Inside a servo's gearbox this shaft takes torque from a wheel below a bridge and passes it to a wheel above. Datum: upper face of the lower bush's flange, on the shaft axis.
- Bushes: 4.00 mm bores, from -3.3 to 0 and from 12.2 to 15.5. Their flanges limit end float to 0.2 mm.
- Driven wheel: module 0.5, 39 teeth, shift -0.4, 12.75 mm away, from 7.7 to 11.7. The ratio is 3.25.
- Driving wheel: from -6.6 to -3.8, fitted from below once the shaft is in its bush. Its bore has two flats 2.8 mm apart within 3.8 mm for the lower 1.5 mm, then a round 3.96 mm.
- 1.1 N m peak, both directions; 611 rpm.
- Grease, sealed case.
- 500 pieces a year.

A ratio of 3.25 to 39 teeth fixes 12 teeth. A shift of +0.4 matches the wheel and strengthens their roots. Teeth and shaft are one piece of 16MnCr5, hobbed, case-hardened and ground, as a separate pinion this small would leave little wall over a shaft.

The teeth run the full 12 mm between the bush flanges, so their ends locate the shaft without collars. The journals are 3.98 mm, for 0.02 mm of play. They are smaller than the 5.15 mm tooth root, so the hob runs out freely.

The lower end passes through its bush before the wheel goes on. The ground 3.98 mm round grips the wheel by 0.02 mm and centres it, and the two flats drive it. The round between the flats is 0.1 mm smaller than the bore, so it cannot fight the pilot. Even a 2.8 mm round inside the flats would see only 255 MPa in torsion at 1.1 N m.

The part in CadQuery (millimetres):

```python
"""Second pinion. Cut on its shaft, which passes down through the bridge to the second wheel."""

from math import acos, cos, pi, radians, sin, tan
import cadquery as cq

DECK_Z = 48.3
PRESSURE_ANGLE = 20
CLOSE_BACKLASH = 0.01
SECOND_PINION = (0.5, 12, 0.4, CLOSE_BACKLASH)
FIRST_FACE, SECOND_FACE, THIRD_FACE, OUTPUT_FACE = 1.8, 2.8, 4, 7.1
GEAR_GAP = 0.3
GEAR_CHAMFER = 0.2
SECOND_SEAT = (3.8, 2.8)  # diameter, and width over two flats
SECOND_PILOT_L = 1.3
SEAT_CLEAR = 0.1
SLEEVE_FLANGE_T = 0.3
FIRST_Z, FIRST_L, FIRST_HUB_H = DECK_Z + SLEEVE_FLANGE_T, FIRST_FACE + GEAR_GAP + SECOND_FACE, 0.4
SECOND_WHEEL_Z = FIRST_Z + FIRST_FACE + GEAR_GAP
BRIDGE_T = 3
BRIDGE_GAP = SLEEVE_FLANGE_T + FIRST_L + FIRST_HUB_H
BRIDGE_H = BRIDGE_GAP + BRIDGE_T
BUSH_FLANGE_T = 0.4
SECOND_BORE = 4
JOURNAL_PLAY = 0.02
JOURNAL_L = 3.2
PINION_Z, PINION_L = DECK_Z + BRIDGE_H + BUSH_FLANGE_T, OUTPUT_FACE + THIRD_FACE + 3 * GEAR_GAP


def tip_d(gear):
    module, teeth, shift, _ = gear
    return module * (teeth + 2 + 2 * shift)


def gear_plan(gear):
    """Involute teeth with round roots; one tooth is centred on +x."""
    module, teeth, shift, backlash = gear
    alpha = radians(PRESSURE_ANGLE)
    base, floor, tip = module * teeth / 2 * cos(alpha), tip_d(gear) / 2 - 2.25 * module, tip_d(gear) / 2
    foot, step = max(base, floor + 0.3 * module), 2 * pi / teeth
    half = (pi / 2 + 2 * shift * tan(alpha) - backlash / module) / teeth + tan(alpha) - alpha
    flank = [(r, half - tan(acos(base / r)) + acos(base / r)) for r in (foot + (tip - foot) * share for share in (0, 0.15, 0.4, 0.7, 1))]

    def at(r, angle):
        return r * cos(angle), r * sin(angle)

    plan = cq.Workplane("XY")
    for k in range(teeth):
        mid = k * step
        plan = (
            plan.spline([at(r, mid - a) for r, a in flank])
            .threePointArc(at(tip, mid), at(tip, mid + flank[-1][1]))
            .spline([at(r, mid + a) for r, a in reversed(flank)])
            .threePointArc(at(floor, mid + step / 2), at(foot, mid + step - flank[0][1]))
        )
    return plan.close()


def pinion(gear, length):
    """Teeth along the whole length, with a lead-in at the far end."""
    clear, lead_r = tip_d(gear), tip_d(gear) / 2 - GEAR_CHAMFER
    lead_in = (
        cq.Workplane("XZ")
        .polyline([(lead_r, length), (lead_r + 1, length - 1), (clear, length)])
        .close()
        .revolve(360, (0, 0), (0, 1))
    )
    return gear_plan(gear).extrude(length).cut(lead_in)


foot, flats_l = SECOND_WHEEL_Z - PINION_Z, SECOND_FACE - SECOND_PILOT_L
seat_d, seat_width = SECOND_SEAT

shaft = (
    cq.Workplane("XY", origin=(0, 0, foot + flats_l))
    .circle((SECOND_BORE - JOURNAL_PLAY) / 2)
    .extrude(PINION_L + JOURNAL_L - foot - flats_l)
    .edges("%CIRCLE")
    .chamfer(GEAR_CHAMFER)
)

# the shaft's end, which touches the second wheel's broached bore on the flats only
flats = cq.Workplane("XY", origin=(0, 0, foot)).rect(seat_width, 2 * seat_d).extrude(flats_l + GEAR_CHAMFER)
shaft_end = (
    cq.Workplane("XY", origin=(0, 0, foot))
    .circle((seat_d - SEAT_CLEAR) / 2)
    .extrude(flats_l + GEAR_CHAMFER)
    .faces("<Z")
    .edges()
    .chamfer(GEAR_CHAMFER)
    .intersect(flats)
)

result = shaft.union(shaft_end).union(pinion(SECOND_PINION, PINION_L))
```
